Please design the upper half of a serving robot's head. It covers a camera and gives the robot a friendly, rounded face. The lower half is already fixed to the mast.

Measure from the mast's axis and the seam between the halves, y to the rear. At the seam the lower half is about 116 mm wide and 120 mm long. On each side an ear 3 mm thick stands out to x = ±66, with a 3.4 mm hole at x = ±61, y = 0, through which M3 screws come from below.

The camera board is 32 mm square and stands upright at y = −34. Its lens, 16 mm above the seam, reaches to y = −57. Beside it a 3 mm lamp stands on an arm of the lower half, 20 mm above the seam, with its tip at x = −31, y = −53. A dark oval pane closes the front: 88 × 39 mm, 2 mm thick, its outer face bent to a radius of 85 mm with its foremost line at y = −62. It spans heights 3.5 to 42.5 and is to lie flush.

No leads may hang on this half, as it comes off to reach the camera. Only touch and wiping load it. Ten a year.

A closed shape that curves both ways would need a mould in most processes. Printed in PA12 powder it needs none, and ten a year doesn't repay one. It is painted afterwards.

The shell is 132 mm wide and 69 mm high with a 2.5 mm wall, open at the seam. Where the sides run in toward the face, the wall thins to about 2.2 mm, which is still ample for touch and wiping. The front wall is 4 mm, because the pane's recess takes 2.2 mm of it: the pane and 0.2 mm of adhesive. The 1.8 mm that remains forms a ledge behind the pane's edge. The recess is 0.3 mm larger than the pane all round, and inside the ledge the front is open for the camera and the lamp.

At the seam the wall is narrower than the screws' distance. So two ears stand out there, 6 mm high, with holes for M3 heat-set inserts. They end at x = ±66, within the head's full width. Nothing else is fixed inside, so the dome comes off with no lead. At the seam its front closes in under the lamp and would strike it on the way up, so the dome is first drawn 12 mm forward, then lifted.

The model, in FreeCAD:

```python
"""Head dome."""

import math
import FreeCAD as App
import Part
from FreeCAD import Vector

SIDES = (1, -1)
INSERT_D, INSERT_L = 4, 4  # M3 heat-set insert
BOND = 0.2
HEAD_WALL = 2.5
HEAD_ROWS = [  # along y: place, across, from below to above, fullness above and below, widest line; the last place is the rear tip, and its section stands HEAD_TAIL in front of that
    (-68, -37, 37, 2, 43, (2.7, 3.0), 20),
    (-45, -51, 51, -8, 53, (2.3, 2.7), 20),
    (-20, -63, 63, -15, 64, (1.85, 2.4), 19),
    (68, -66, 66, -17, 69, (1.75, 2.2), 19),
]
HEAD_TAIL, CROWN_FALL = 64, 1.25  # length of the rear dome; the crown falls faster than the sides
FACE_Y, FACE_R, FACE_WALL = -62, 85, 4
VISOR_W, VISOR_END, VISOR_BROW, VISOR_CHIN = 88, 16.5, 21, 18  # an oval: width, radius of its ends, height above and below them
VISOR_Z, VISOR_T, VISOR_LAP, VISOR_FIT = 21.5, 2, 2.5, 0.3
VISOR_MID = FACE_R - VISOR_T / 2
LUG_X = 61
LUG_D = 10
LUG_ABOVE = 6


def rolled(outline, radius):
    """A flat outline as it lies in a sheet rolled to that radius about z: a solid whose sides are square to the sheet."""
    runs = [edge.discretize(Number=11) for edge in outline]
    near = radius * math.cos(max(abs(p.x) for run in runs for p in run) / radius) - 8
    wires = []
    for depth in (near, radius + 8):
        edges = []
        for run in runs:
            points = [Vector(depth * math.tan(p.x / radius), -depth, p.y) for p in run]
            curve = Part.BSplineCurve()
            curve.interpolate(Points=points, Parameters=[float(k) for k in range(len(points))])
            edges.append(curve.toShape())
        wires.append(Part.Wire(edges))
    return Part.makeLoft(wires, True, True)


def clamped_spline(points, first, last):
    """A cubic spline through points at whole parameters, with exactly these derivatives at its ends."""
    n = len(points) - 1
    slopes = [first] + [Vector(0, 0, 0)] * (n - 1) + [last]
    for _ in range(40):  # each sweep leaves a quarter of the error or less
        for i in range(1, n):
            slopes[i] = ((points[i + 1] - points[i - 1]) * 3 - slopes[i - 1] - slopes[i + 1]) * 0.25
    after = [p + m * (1 / 3) for p, m in zip(points, slopes)]
    before = [p - m * (1 / 3) for p, m in zip(points, slopes)]
    poles = [points[0], after[0], *(after[i] * 2 - before[i + 1] for i in range(1, n)), before[n], points[n]]
    curve = Part.BSplineCurve()
    curve.buildFromPolesMultsKnots(poles, [4] + [1] * (n - 1) + [4], [float(k) for k in range(n + 1)], False, 3)
    return curve.toShape()


def head_section(x, y0, y1, z0, z1, n, mid):
    """The head's outline at one row: two halves of a superellipse."""
    half, edges = (y1 - y0) / 2, []
    for high, power in zip((z1 - mid, z0 - mid), n):
        turns = [k * math.pi / 400 for k in range(401)]
        fine = [Vector(half * math.copysign(abs(math.cos(t)) ** (2 / power), math.cos(t)), x, mid + high * (math.sin(t) ** (2 / power) if 0 < k < 400 else 0)) for k, t in enumerate(turns)]
        run = [0]
        for a, b in zip(fine, fine[1:]):
            run.append(run[-1] + (b - a).Length)
        points = [fine[0]]
        for k in range(1, 12):
            s = run[-1] * k / 12
            i = sum(r <= s for r in run) - 1
            points.append(fine[i] + (fine[i + 1] - fine[i]) * ((s - run[i]) / (run[i + 1] - run[i])))
        points.append(fine[-1])
        way = Vector(0, 0, math.copysign(run[-1] / 12, high))
        edges.append(clamped_spline(points, way, way * -1))
    return Part.Wire(edges)


def even(rows, count=22):
    """Rows at even steps, on curves that pass through the given ones and never overshoot them."""
    flat = [(*r[:5], *r[5], r[6]) for r in rows]
    steps = [math.hypot(b[0] - a[0], max(abs(v - u) for u, v in zip(a[1:5], b[1:5]))) for a, b in zip(flat, flat[1:])]
    rates = [[(v - u) / h for u, v in zip(a, b)] for a, b, h in zip(flat, flat[1:], steps)]
    slopes = [rates[0], *([2 * p * q / (p + q) if p * q > 0 else 0 for p, q in zip(a, b)] for a, b in zip(rates, rates[1:])), rates[-1]]
    out = []
    for i in range(count):
        s, k = i * sum(steps) / (count - 1), 0
        while k < len(steps) - 1 and s > steps[k]:
            s, k = s - steps[k], k + 1
        t, h = s / steps[k], steps[k]
        r = [(1 + 2 * t) * (1 - t) ** 2 * a + t * (1 - t) ** 2 * h * p + t * t * (3 - 2 * t) * b + t * t * (t - 1) * h * q for a, b, p, q in zip(flat[k], flat[k + 1], slopes[k], slopes[k + 1])]
        out.append((*r[:5], (r[5], r[6]), r[7]))
    return out


def head_body(wall=0, face_wall=0):
    """The head as one solid, or with a wall the room in it: a loft that ends in a dome, cut in front by the curved face."""
    rows = [(x, y0 + wall, y1 - wall, z0 + wall, z1 - wall, n, mid) for x, y0, y1, z0, z1, n, mid in HEAD_ROWS]
    end, y0, y1, z0, z1, n, mid = rows.pop()
    depth = HEAD_TAIL - wall
    for f in (1, 0.99, 0.97, 0.93, 0.87, 0.8, 0.7, 0.6, 0.5, 0.4, 0.3, 0.2, 0.1):
        rows.append((end - wall - depth * (1 - math.sqrt(1 - f * f)), y0 * f, y1 * f, mid + (z0 - mid) * f, mid + (z1 - mid) * f ** (1 + (CROWN_FALL - 1) * f), n, mid))
    skin = Part.makeLoft([head_section(*row) for row in even(rows)], True, False, False, 8)
    face = Part.makeCylinder(FACE_R - face_wall, 200, Vector(0, FACE_Y + FACE_R, -100))
    return skin.common(face).Solids[0]


def visor_flat(grow=0):
    """Arcs that run into each other, grown all round."""
    centre, radius = VISOR_W / 2 - VISOR_END, VISOR_END + grow
    leans = [2 * math.atan((high - VISOR_END) / centre) for high in (VISOR_BROW, VISOR_CHIN)]
    (a, top), (b, low) = ((centre + radius * math.sin(lean), VISOR_Z + s * radius * math.cos(lean)) for lean, s in zip(leans, SIDES))
    arcs = [
        Part.Arc(Vector(a, top, 0), Vector(0, VISOR_Z + VISOR_BROW + grow, 0), Vector(-a, top, 0)),
        Part.Arc(Vector(-a, top, 0), Vector(-centre - radius, VISOR_Z, 0), Vector(-b, low, 0)),
        Part.Arc(Vector(-b, low, 0), Vector(0, VISOR_Z - VISOR_CHIN - grow, 0), Vector(b, low, 0)),
        Part.Arc(Vector(b, low, 0), Vector(centre + radius, VISOR_Z, 0), Vector(a, top, 0)),
    ]
    return [arc.toShape() for arc in arcs]


def on_face(grow):
    """The visor's outline on the curved face."""
    return rolled(visor_flat(grow), VISOR_MID).translated(Vector(0, FACE_Y + FACE_R, 0))


def lugs():
    r, solids = LUG_D / 2, []
    for x0 in (-LUG_X, LUG_X - 6):
        x1 = x0 + 6
        outline = Part.Wire([
            Part.LineSegment(Vector(x0, -r, 0), Vector(x1, -r, 0)).toShape(),
            Part.Arc(Vector(x1, -r, 0), Vector(x1 + r, 0, 0), Vector(x1, r, 0)).toShape(),
            Part.LineSegment(Vector(x1, r, 0), Vector(x0, r, 0)).toShape(),
            Part.Arc(Vector(x0, r, 0), Vector(x0 - r, 0, 0), Vector(x0, -r, 0)).toShape(),
        ])
        solids.append(Part.Face(outline).extrude(Vector(0, 0, LUG_ABOVE)))
    return solids


rebate = on_face(VISOR_FIT)
rebate = rebate.cut(Part.makeCylinder(FACE_R - VISOR_T - BOND, 200, Vector(0, FACE_Y + FACE_R, -100)))

dome = head_body()
dome = dome.cut(head_body(HEAD_WALL, FACE_WALL))
dome = dome.cut(Part.makeBox(200, 200, 100, Vector(-100, -100, -100)))
dome = dome.cut(rebate)
dome = dome.cut(on_face(-VISOR_LAP))
dome = dome.multiFuse(lugs()).removeSplitter()
for s in SIDES:
    dome = dome.cut(Part.makeCylinder(INSERT_D / 2, INSERT_L + 0.7, Vector(s * LUG_X, 0, 0)))

result = dome
Part.show(result)
```
